The floor of a weatherproof drive head stands on a turning neck and carries 12 kg, with 12 N m of storm load. Measure from the neck's axis. The neck has a 21.96 mm spigot and, on a 78 mm circle, six M5 screws from 30 degrees and a 4 mm dowel at 0. Two end walls stand along y = -92 and y = 65, each with M4 threads at x = -83, -17 and 49 and dowels at x = -50 and 16. Sheet panels have M4 nuts at x = -100 and 66, at y = -74.5, -13.5 and 47.5. A circuit board needs M3 posts on a 101 x 51 mm rectangle centred on (-35, -52), and a cable bracket two at (2, 21) and (19, 21). The skin outside ends level with the floor's top and measures 190 x 181 mm, centred on (-17, -13.5). We build 30 a year.

All the neighbours are located from one plate, so I mill it flat from 6061 and bore the pilot hole and ream the dowel holes in one set-up. That puts the walls square to the neck without any adjustment.

The plate is 178 x 169 mm, 6 mm inside the skin on every side. Water that runs down the skin drips past the floor's edge instead of creeping under it.

At 8 mm thick, 12 N m bends it to less than 10 MPa, even across the 22 mm hole. The thickness also gives the M3 posts full threads right through and the pressed wall dowels a long seat. The neck's dowel hole is a sliding fit, so that the head lifts off.

Wall and panel screws come from below through 4.5 mm holes, which keeps them out of the rain. The plate is painted, with seats and threads masked.

CAD program (build123d, mm):

```python
"""Head floor."""

import math
from build123d import *

CLEAR = {2: 2.4, 2.5: 2.9, 3: 3.4, 4: 4.5, 5: 5.5, 6: 6.6}
DOWEL, PRESS = 4, 0.02  # pins are m6; the wall dowels' holes are reamed 0.02 under size to grip, the neck dowel's 0.02 over size to slide
NECK_PILOT = 22
NECK_BOLT_R = 39
REAR = -112
FRONT = 78
END = -104
SIDE = 77
FLOOR_T = 8
FLOOR_INSET = 6
MID_X, MID_Y, HEAD_L, HEAD_W = (REAR + FRONT) / 2, (END + SIDE) / 2, FRONT - REAR, SIDE - END
EDGE = 12
WALL_SCREWS = (-66, 0, 66)
WALL_DOWELS = (-33, 33)
LIP_SCREWS = (-61, 0, 61)
HEAD_BOARD = (110, 60)
HEAD_BOARD_AT = (-35, -52)
BOARD_EDGE = 4.5
BRACKET_SCREWS = [(2, 21), (19, 21)]
DOWN = (Align.CENTER, Align.CENTER, Align.MAX)


def polar(r, angle):
    return r * math.cos(math.radians(angle)), r * math.sin(math.radians(angle))


def ring_of(r, count, start=0):
    return [polar(r, start + 360 * k / count) for k in range(count)]


def grid(w, h=None, at=(0, 0)):
    return [(at[0] + i * w / 2, at[1] + j * (h or w) / 2) for i in (-1, 1) for j in (-1, 1)]


def board_holes(size, at=(0, 0)):
    return grid(size[0] - 2 * BOARD_EDGE, size[1] - 2 * BOARD_EDGE, at)


def on(side, level, points):
    """Places on the face that looks toward side ("+X" ... "-Z"); points give the two other coordinates in their order."""
    k, sign = "XYZ".index(side[1]), int(side[0] + "1")
    normal = [sign * (i == k) for i in range(3)]
    return [Plane((*p[:k], level, *p[k:]), x_dir=(k != 0, k == 0, 0), z_dir=normal).location for p in points]


def drill(places, d, depth):
    with Locations(*places):
        Cylinder(d / 2, depth, align=DOWN, mode=Mode.SUBTRACT)


NECK_BOLTS, NECK_DOWEL = ring_of(NECK_BOLT_R, 6), [(0, NECK_BOLT_R)]
HEAD_ON_NECK = lambda points: [(y, -x) for x, y in points]
WALL_LINES = (END + EDGE, SIDE - EDGE)
FLOOR_WALL_SCREWS = [(MID_X + x, y) for x in WALL_SCREWS for y in WALL_LINES]
FLOOR_DOWELS = [(MID_X + x, y) for y in WALL_LINES for x in WALL_DOWELS]
FLOOR_LIP_SCREWS = [(x, MID_Y + y) for x in (REAR + EDGE, FRONT - EDGE) for y in LIP_SCREWS]

with BuildPart() as floor:
    with BuildSketch():
        with Locations((MID_X, MID_Y)):
            RectangleRounded(HEAD_L - 2 * FLOOR_INSET, HEAD_W - 2 * FLOOR_INSET, 3)
        Circle(NECK_PILOT / 2, mode=Mode.SUBTRACT)
    extrude(amount=-FLOOR_T)
    drill(on("+Z", 0, HEAD_ON_NECK(NECK_BOLTS)), CLEAR[5], FLOOR_T)
    drill(on("+Z", 0, HEAD_ON_NECK(NECK_DOWEL)), DOWEL + 0.02, FLOOR_T)
    drill(on("+Z", 0, FLOOR_DOWELS), DOWEL - PRESS, FLOOR_T)
    drill(on("+Z", 0, FLOOR_WALL_SCREWS + FLOOR_LIP_SCREWS), CLEAR[4], FLOOR_T)
    drill(on("+Z", 0, board_holes(HEAD_BOARD, HEAD_BOARD_AT) + BRACKET_SCREWS), 3, FLOOR_T)

result = floor.part
```
